This is the wheel body of a classroom robot, 40,000 a year. It sits on a gearmotor shaft with a 24-tooth spline, 5.9 mm over the tips, 5.4 mm at the roots and 2.5 mm long. Measured along the shaft from its tip, the motor's round boss ends 2.7 mm inward and its case 4.7 mm inward. A 3 × 10 mm thread-forming screw with a 6.9 mm washer enters the shaft's end; its head must not stand out. A rubber tyre, 54 mm outside and 9.2 mm wide, reaches from 2.9 mm inward to 6.3 mm outward of the tip. Its free bore is 42.8 mm, with an inner rib 3.2 mm wide and 0.7 mm high at the middle of its seat. The wheel carries up to 10 N and 0.14 N m.

White ABS, injection moulded, gives spline, hub, spokes and rim in one shot.

The tyre seat is 44 mm, so the tyre is stretched by 1.2 mm in diameter and grips. Its rib drops into a matching groove and keeps it from creeping off. The rim is 1.7 mm thick, about 1 mm under the groove. Two slides in the mould form the groove.

Eight spokes, 8.2 mm wide and 3.6 mm deep, join rim and hub. A groove 1.8 mm deep splits each into two ribs, which thins the plastic. Each spoke also has a 3.2 mm hole, lengthened by a short slot.

The hub is 10.4 mm across, with about 2 mm of wall round the spline, and stops 0.2 mm from the motor's boss. At 0.14 N m the teeth see about 3 MPa. The washer bears on a 1.3 mm web in a 7.4 mm recess, with the screw head 3 mm below the face.

The model, in build123d:

```python
"""Wheel. Z runs outward along the shaft's axis; the shaft's tip lies at z = 14.7."""

import math
from build123d import *

BOLT_HOLE = 3.2
SPLINE_TEETH, SPLINE_D, SPLINE_ROOT, SPLINE_L, SPLINE_TOP_Z = 24, 5.9, 5.4, 2.5, 14.7
HUB_Z = SPLINE_TOP_Z - SPLINE_L
RIM_D, RIM_T, RIM_Z, RIM_W = 44, 1.7, 11.8, 8.7
KEY_W, KEY_DEPTH = 3.2, 0.7  # the groove in the rim and the rib in the tyre
SPOKES, SPOKE_W, SPOKE_T, SPOKE_RISE, GROOVE_W, GROOVE_DEPTH = 8, 8.2, 3.6, 0.7, 2.3, 1.8
SPOKE_HOLE_R, SLOT_L, WHEEL_HUB_D, RECESS_D, RECESS_Z = 9.8, 6, 10.4, 7.4, 16
SUB = Mode.SUBTRACT


def level(z):
    return Plane.XY.offset(z)


def spline(z, play=0.0):
    """The 6 mm, 24-tooth servo spline."""
    corners = [((SPLINE_ROOT if k % 2 else SPLINE_D) / 2 + play, math.pi * k / SPLINE_TEETH) for k in range(2 * SPLINE_TEETH)]
    with BuildSketch(level(z)) as outline:
        Polygon(*[(r * math.cos(a), r * math.sin(a)) for r, a in corners], align=None)
    return outline.sketch


RIM_TOP = RIM_Z + RIM_W
FACE_Z = RIM_TOP + SPOKE_RISE
WEB_Z = FACE_Z - SPOKE_T
KEY_Z = RIM_Z + RIM_W / 2


def tyre_seat(r):
    low, high = KEY_Z - KEY_W / 2, KEY_Z + KEY_W / 2
    return [(r, RIM_Z), (r, low), (r - KEY_DEPTH, low + KEY_DEPTH / 2), (r - KEY_DEPTH, high - KEY_DEPTH / 2), (r, high), (r, RIM_TOP)]


outer, inner, hub = RIM_D / 2, RIM_D / 2 - RIM_T, WHEEL_HUB_D / 2
with BuildPart() as wheel:
    with BuildSketch(Plane.XZ):
        Polygon((BOLT_HOLE / 2, HUB_Z), (hub - 0.1, HUB_Z), (hub, WEB_Z), (inner, WEB_Z), (inner + 0.1, RIM_Z), *tyre_seat(outer),
                (inner, RIM_TOP), (inner - 1.8, FACE_Z), (RECESS_D / 2 + 0.1, FACE_Z), (RECESS_D / 2, RECESS_Z), (BOLT_HOLE / 2, RECESS_Z), align=None)
    revolve()
    with BuildSketch(level(FACE_Z)) as windows:
        Circle(inner - 0.2)
        with PolarLocations(0, SPOKES // 2, angular_range=180):
            Rectangle(RIM_D, SPOKE_W, mode=SUB)
        fillet(windows.vertices(), 0.6)
    extrude(amount=-SPOKE_T - 0.2, taper=1, mode=SUB)
    # Each spoke is split by a groove, and pierced by a bolt hole and a slot
    with BuildSketch(level(FACE_Z)):
        with PolarLocations(inner / 2, SPOKES):
            Rectangle(inner - 0.6, GROOVE_W)
    extrude(amount=-GROOVE_DEPTH, taper=2, mode=SUB)
    with BuildSketch(level(FACE_Z)):
        with PolarLocations(SPOKE_HOLE_R, SPOKES):
            Circle(BOLT_HOLE / 2)
    extrude(amount=-SPOKE_T - 0.2, taper=1, mode=SUB)
    with BuildSketch(level(FACE_Z - GROOVE_DEPTH)):
        with PolarLocations(SPOKE_HOLE_R - 0.3, SPOKES):
            SlotOverall(SLOT_L, GROOVE_W - 0.3)
    extrude(amount=GROOVE_DEPTH - SPOKE_T - 0.2, taper=2, mode=SUB)
    extrude(spline(HUB_Z, 0.02), amount=SPLINE_L, mode=SUB)

result = wheel.part
```
